This is the right rear upright of a rolling laboratory cabinet, 660 mm square. Heights are from its lower end.

- Rails 40 mm high meet its front and left faces at 0 to 40 mm and 1,170 to 1,210 mm. One more meets the left face at 460 to 500 mm.
- A caster pad closes it below and a 2 mm cap above. The deck lies at 1,210 mm.
- An electrics tray takes M5 screws in the front face at 320, 660 and 1,000 mm, 10 mm left of the middle. The frame's M5 earth screw sits on the same line at 250 mm and needs bare metal.
- Load: 1.3 kN down, when 260 kg stand on two diagonal casters, and up to 85 N m from a screen arm nearby.
- Panels on both sides leave a corner 42 mm square.
- The outer faces stay in view.
- Twenty a year.

The post must join rails on two faces, hold the tray and earth the frame. I saw it from 304 square tube, 40 x 40 x 3 mm, and passivate it after welding. Stainless steel needs no paint, so the earth screw meets bare metal.

The length is 1,208 mm, which leaves 2 mm for the cap under the deck. A 40 mm tube leaves 2 mm of the 42 mm corner as a gap to the panels.

Load hardly matters. If this post took the whole 85 N m, the drilled section would see 85,000 N mm / 4,440 mm³ = 19 MPa, and the weight adds 1,275 N / 416 mm² = 3 MPa.

Four M5 threads go through the front wall only, each with 3 mm, or nearly four turns. At 10 mm from the middle, a 10 mm washer still lies on the flat, which ends at 16 mm. Cap and pad close the tube, so these holes also let hot gas out during welding. No separate vent is needed.

The part in build123d (millimetres):

```python
"""Tray post. Heights here are from the floor; the post's lower end lies at z = 120."""

from build123d import *

ZERO = Vector(0, 0, 0)
RIGHT, BACK, UP = Vector(1, 0, 0), Vector(0, 1, 0), Vector(0, 0, 1)
FRONT = -BACK


def both(size, middle=0):
    return middle - size, middle + size


def several(value):
    return list(value) if isinstance(value, (list, tuple, range)) else [value]


def grid(xs, ys, zs=0):
    return [Vector(x, y, z) for x in several(xs) for y in several(ys) for z in several(zs)]


def spaced(count, pitch, middle=0):
    return [middle + pitch * (k - (count - 1) / 2) for k in range(count)]


def shifted(points, by):
    return [point + by for point in several(points)]


def at(point, way=UP, x=None):
    """The place of a piece whose z axis points that way."""
    x = x or (BACK if abs(way.X) > 0.999 else RIGHT - way * way.X)
    return Plane(point, x, way).location


def on(points, way=UP, x=None):
    return [at(point, way, x) for point in several(points)]


FOOTPRINT, FRAME_LOW, FRAME_TOP = 660, 120, 1330
TUBE, TUBE_WALL, TUBE_R = 40, 3, 4
INNER = FOOTPRINT / 2 - TUBE
CORNER = (FOOTPRINT - TUBE) / 2
LATCH_POST, PLAIN_POST, HINGE_POST, TRAY_POST = POSTS = grid(both(CORNER), both(CORNER))
CAP_T = 2
TRAY_SCREW_X = 300
TRAY_SCREW_ZS = spaced(3, 340, 780)
FRAME_EARTH = Vector(TRAY_SCREW_X, INNER, 370)


def boss(d, length, points=ZERO, way=UP, mode=Mode.ADD):
    with Locations(*on(points, way)):
        Cylinder(d / 2, length, align=(Align.CENTER, Align.CENTER, Align.MIN), mode=mode)


def bore(d, depth, points=ZERO, way=UP):
    boss(d, depth, points, way, Mode.SUBTRACT)


def square_tube(plane, length):
    with BuildSketch(plane) as section:
        RectangleRounded(TUBE, TUBE, TUBE_R)
        RectangleRounded(TUBE - 2 * TUBE_WALL, TUBE - 2 * TUBE_WALL, TUBE_R - TUBE_WALL, mode=Mode.SUBTRACT)
    extrude(section.sketch, length)


def make_post(corner, *holes):
    """holes: size, places and the face that they lie in."""
    with BuildPart() as post:
        square_tube(Plane.XY.offset(FRAME_LOW), FRAME_TOP - CAP_T - FRAME_LOW)
        for d, points, face in holes:
            bore(d, TUBE, [p - face * p.dot(face) for p in shifted(points, -corner)], face)
    return post.part


result = make_post(TRAY_POST, (5, grid(TRAY_SCREW_X, 0, [*TRAY_SCREW_ZS, FRAME_EARTH.Z]), FRONT))
```
